This disc is the heart of a flooded thruster's rotor: it joins shaft, magnet ring and propeller. Datum is the shaft's tail end, z 0, with z toward the tail.

- Shaft: 5 mm, ending flush at z 0. Its end in the disc is knurled and 5.03 mm across, for a press fit.
- Propeller: its 2 mm floor lies on z 0. Two M3 × 6 screws come through at 10 mm radius. Two 4 mm cooling holes lie at the same radius, square to them, and must continue through. Its bore is 36.6 mm.
- Magnet ring carrier: bore 32.9 mm, outside 36.3 mm, end at z −1; it is bonded, with 0.1 mm of adhesive a side, and a mandrel centres it on the shaft while the adhesive sets.
- Fixed bush: flange 11 mm across, face at z −4.5; leave 0.15 mm of end play.
- Stator coils reach z −6.2.

Peak torque is 0.37 N m at 4,200 rpm, and thrust of about 24 N presses toward the bush. Astern, up to as much pulls the other way, and a collar on the shaft takes it at a second bush. Sea water throughout. 1,800 a year.

Sea water and a running face on a plastic bush call for 316 stainless. Everything that matters is round and must run true with the shaft, so seat, thrust face and bore are turned in one chucking. The threads and vents follow in a jig.

The disc is 4 mm thick. The propeller screws have 4 mm left after its floor, so they use the whole thread. A boss 11 mm across stands 0.35 mm proud and stops 0.15 mm short of the bush. Its flat is about 64 mm², so 24 N gives 0.4 MPa.

For the magnet carrier there is a 32.7 mm pilot, 1 mm long, and then a 32.4 mm band, which is knurled to key the adhesive. A 36.4 mm rim stops the carrier at z −1 and still enters the propeller.

The shaft is pressed into 4.35 mm of bore. That is short, but the torque goes from magnets to propeller through the disc and not through the shaft. Astern thrust does go through this fit: 24 N over about 62 mm², clear of the chamfers, is 0.4 MPa, which at a friction of 0.15 takes a grip of 2.6 MPa. The 0.03 mm of interference gives well over ten times that.

The model, in build123d:

```python
"""Rotor base. z runs toward the tail, as in the brief, but the shaft's tail end lies at z -1.5 here: add 1.5 for the brief's z."""

from build123d import *

POST_END = -7
SHAFT_D = 5
SHAFT_TO = -1.5
BUSH_FLANGE = 11
BUSH_T = 1
END_PLAY = 0.15  # at each bush
FLUX_ID = 33.1
FLUX_OD = 36.1
FLUX_TO = -2.5
FLUX_ROOM, COAT_ROOM = 0.2, 0.15  # inside the flux ring, for 0.1 of epoxy coat and 0.1 of adhesive; outside, for the coat
ROTOR_PILOT_L, KNURL_RISE = 1, 0.15  # the ring's seat: a plain pilot, and a band that is turned smaller by what its knurl raises
ROTOR_FROM, PROP_SCREW_X = -5.5, 10
LEAD_IN = 0.3  # chamfer at the mouth of a seat


def half_section(*points):
    """A closed outline of (radius, z) for a revolve; an item of three numbers is a point that an arc passes through."""
    with BuildSketch(Plane.XZ) as sketch:
        with BuildLine():
            last, through = points[0], None
            for point in [*points[1:], points[0]]:
                if len(point) == 3:
                    through = point[:2]
                    continue
                ThreePointArc(last, through, point) if through else Line(last, point)
                last, through = point, None
        make_face()
    return sketch.sketch


ROTOR_BOSS = POST_END + BUSH_T + END_PLAY
ROTOR_SEAT_D, ROTOR_RIM_D = FLUX_ID - 2 * FLUX_ROOM, FLUX_OD + 2 * COAT_ROOM
ROTOR_KNURL_D, ROTOR_KNURL_TO = ROTOR_SEAT_D - 2 * KNURL_RISE, FLUX_TO - ROTOR_PILOT_L  # the knurl keys the adhesive
ROTOR_VENT = 4
ROTOR_OUTSIDE = [(BUSH_FLANGE / 2 - 0.35, ROTOR_BOSS), (BUSH_FLANGE / 2, ROTOR_FROM), (ROTOR_KNURL_D / 2 - 0.3, ROTOR_FROM), (ROTOR_KNURL_D / 2, ROTOR_FROM + 0.3),
                 (ROTOR_KNURL_D / 2, ROTOR_KNURL_TO - KNURL_RISE), (ROTOR_SEAT_D / 2, ROTOR_KNURL_TO), (ROTOR_SEAT_D / 2, FLUX_TO), (ROTOR_RIM_D / 2, FLUX_TO), (ROTOR_RIM_D / 2, SHAFT_TO)]

with BuildPart() as rotor:
    revolve(half_section(*ROTOR_OUTSIDE, (SHAFT_D / 2 + LEAD_IN, SHAFT_TO), (SHAFT_D / 2, SHAFT_TO - LEAD_IN), (SHAFT_D / 2, ROTOR_BOSS)), axis=Axis.Z)
    with PolarLocations(PROP_SCREW_X, 2):
        Hole(3 / 2)  # M3
    with PolarLocations(PROP_SCREW_X, 2, 90):
        Hole(ROTOR_VENT / 2)

result = rotor.part
```
